A slip clutch in a robot's brake squeezes a toothed disc between two friction linings. This part passes a spring's force to one of the linings and turns with the hub.

What it meets, from the hub's axis:
- Hub: 32 mm diameter with two flats, 30 mm across. The part must slide along it as the linings wear, and pass over the hub's M32 x 0.75 thread when fitted.
- Lining: 32.5 mm inside, 42 mm outside, 0.5 mm thick, bonded to one face.
- Wave spring on the other face, 185 N.
- It carries half of the clutch's 2.4 N m, so 1.2 N m, into the hub.
- A fixed bore of 43.4 mm surrounds it. Up to 1.5 mm of thickness fits.
- Dry running; no oil or grease may reach the lining.
- 900 a year.

A flat washer does this job, so it is laser-cut from 1 mm stainless 304. Stainless needs no oil or plating against rust, and either could spoil the lining or its bond.

The outside is 42 mm, the same as the lining, so the lining is backed to its edge and 0.7 mm stays free to the surrounding bore.

The hole copies the hub's section, round with two flats, and is 0.12 mm larger all round. That lets the ring pass the thread and slide as the linings wear, while the flats keep it from turning. With a lever of about 5 mm at the ends of the flats, 1.2 N m comes to roughly 120 N on each, which 1 mm of steel carries easily. The play lets the ring rock by about 1.3° either way on the hub, 2.5° in all, which does no harm in a clutch that only slips in a stop.

The model, in CadQuery:

```python
"""Large preload ring."""

import cadquery as cq

barrel, barrel_flat, brake_ring = 16, 15, 21  # brake
CUT_PLAY = 0.12  # on the radius, round a laser-cut ring
PRELOAD_RING = 1

bore = (
    cq.Workplane("XY")
    .circle(barrel + CUT_PLAY)
    .extrude(PRELOAD_RING)
    .intersect(
        cq.Workplane("XY")
        .rect(2 * (barrel_flat + CUT_PLAY), 3 * barrel)
        .extrude(PRELOAD_RING)
    )
)

result = cq.Workplane("XY").circle(brake_ring).extrude(PRELOAD_RING).cut(bore)
```
